- Hollow leg with foot for a life-size dressed roadside mannequin. The same piece serves left and right; 300 a year.
- Datum: the axis of an upright 30 mm steel post, at the top face of the base. The post runs right through the leg and carries the figure.
- Around the post's foot stands a 35 mm socket, 90 mm high, with a weld bead at its bottom.
- An 8 mm pin, 110 mm ahead of the axis, stands 12 mm out of the base and sets the foot's direction.
- The hips rest on the leg's top at 850 mm with about 6 kg. The frame above takes up 9 mm of height scatter.
- A 7 mm cable enters at the heel, 24 mm up, and leaves through the top, 48 mm ahead of the axis.
- The trouser leg is at least 148 mm wide and 180 deep inside, and 169 x 225 from 700 mm upward.
- Sun, rain and mud.

The post carries the figure, so the leg needs only shape and a little stiffness. It is rotationally moulded in HDPE with a 3 mm wall: a closed hollow 850 mm long in one piece, from a mould that 300 a year can pay for.

The form is symmetric about its fore-and-aft plane, so one mould serves both sides and the pin alone turns the toes out. The ankle is 66 mm wide at its narrowest, 60 inside, which leaves 15 mm beside the post for the cable.

All openings are drilled afterwards. The sole's 44 mm hole clears the socket by 4.5 mm all round, for the weld. The top hole is 31 mm and centres the leg on the post. The pin gets 9 mm and the cable two holes of 14. The rims of sole and top are rounded to 7 mm, which helps the wall to stay even there.

The part in CadQuery (millimetres):

```python
"""Leg."""

import math
import cadquery as cq

BASE_H = 20  # the base lies in the grass
HIP_Z = 870
WALL = 3
EDGE_R = 7
LEG = (  # from the sole, about the post
    (-8, -56, 200, 39, 2.6, -0.2), (10, -62, 208, 42, 2.6, -0.2), (24, -63, 196, 41, 2.5, -0.18), (38, -61, 152, 39, 2.3, -0.1),
    (55, -57, 104, 37, 2.2, 0), (74, -52, 66, 35, 2.1, 0), (100, -47, 45, 34, 2.1, 0), (140, -46, 38, 33, 2, 0),
    (216, -58, 42, 42, 2, 0), (316, -78, 50, 57, 2, 0), (396, -72, 58, 57, 2, 0), (476, -52, 72, 54, 2.1, 0),
    (556, -54, 90, 62, 2.1, 0), (676, -66, 112, 74, 2.2, 0), (786, -72, 120, 78, 2.3, 0), (866, -72, 120, 78, 2.3, 0))
SOLE_HOLE = 44  # the sole clears the socket's weld
POST_HOLE, CABLE_HOLE = 31, 14
FOOT_PIN, FOOT_PIN_X = (8, 32), 110
HEEL_HOLE_Z = 24
THIGH_HOLE_X = 48


def blend(rows, step):
    """Sections about a step apart, on curves that pass through the rows and never overshoot them."""
    rows = [(*r[:3], -r[3], *r[3:]) for r in rows]
    spans = [math.hypot(b[0] - a[0], max(abs(v - u) for u, v in zip(a[1:5], b[1:5]))) for a, b in zip(rows, rows[1:])]
    rates = [[(v - u) / h for u, v in zip(a, b)] for a, b, h in zip(rows, rows[1:], spans)]
    slopes = [rates[0], *([2 * p * q / (p + q) if p * q > 0 else 0 for p, q in zip(a, b)] for a, b in zip(rates, rates[1:])), rates[-1]]
    out = []
    for k, h in enumerate(spans):
        count = max(1, round(h / step))
        for t in (i / count for i in range(count)):
            out.append([(1 + 2 * t) * (1 - t) ** 2 * a + t * (1 - t) ** 2 * h * p + t * t * (3 - 2 * t) * b + t * t * (t - 1) * h * q
                        for a, b, p, q in zip(rows[k], rows[k + 1], slopes[k], slopes[k + 1])])
    return [*out, rows[-1]]


def section(row, turns):
    """The points of one level section at the given angles from the front."""
    z, x0, x1, y0, y1, n, taper = row
    spokes = [(math.cos(t), math.sin(t), (abs(math.cos(t)) ** n + abs(math.sin(t)) ** n) ** (-1 / n)) for t in turns]
    return [cq.Vector((x0 + x1 + (x1 - x0) * r * c) / 2, (y0 + y1 + (y1 - y0) * r * s * (1 - taper * r * c)) / 2, z) for c, s, r in spokes]


def moved_out(grid, amount):
    """Each point of a grid of sections, moved along the surface's normal by the amount."""
    last, count = len(grid) - 1, len(grid[0])
    return [[p + (ring[(j + 1) % count] - ring[j - 1]).cross(grid[min(i + 1, last)][j] - grid[max(i - 1, 0)][j]).normalized() * amount
             for j, p in enumerate(ring)] for i, ring in enumerate(grid)]


def body(rows, grow=0, step=30, count=24):
    """A smooth solid through the rows, grown (or shrunk, for a room) square to its surface."""
    turns = [math.tau * k / count - math.pi for k in range(count)]
    grid = moved_out([section(row, turns) for row in blend(rows, step)], grow)
    for end in (0, -1):
        level = sum(p.z for p in grid[end]) / count
        grid[end] = [cq.Vector(p.x, p.y, level) for p in grid[end]]
    rings = [cq.Edge.makeSpline(ring, periodic=True, parameters=list(range(count + 1))) for ring in grid]
    return cq.Workplane(obj=cq.Solid.makeLoft([cq.Wire.assembleEdges([ring]) for ring in rings]))


FAR = 2000


def leg_form(wall=0):
    room = cq.Workplane(origin=(0, 0, wall)).rect(2 * FAR, 2 * FAR).extrude(HIP_Z - BASE_H - 2 * wall)
    return body(LEG, -wall, 25).intersect(room).faces("%PLANE").edges().fillet(EDGE_R - wall)


def pierce(plane, point, diameter):
    """A hole through a shell's wall, about a point on its outer face."""
    return cq.Workplane(plane, origin=point).circle(diameter / 2).extrude(4 * WALL, both=True)


top = HIP_Z - BASE_H

leg = (
    leg_form()
    .cut(leg_form(WALL))
    .cut(pierce("XY", (0, 0, 0), SOLE_HOLE))
    .cut(pierce("XY", (FOOT_PIN_X, 0, 0), FOOT_PIN[0] + 1))
    .cut(pierce("XY", (0, 0, top), POST_HOLE))
    .cut(pierce("XY", (THIGH_HOLE_X, 0, top), CABLE_HOLE))
    .cut(pierce("YZ", (LEG[2][1], 0, HEEL_HOLE_Z), CABLE_HOLE))
)

result = leg
```
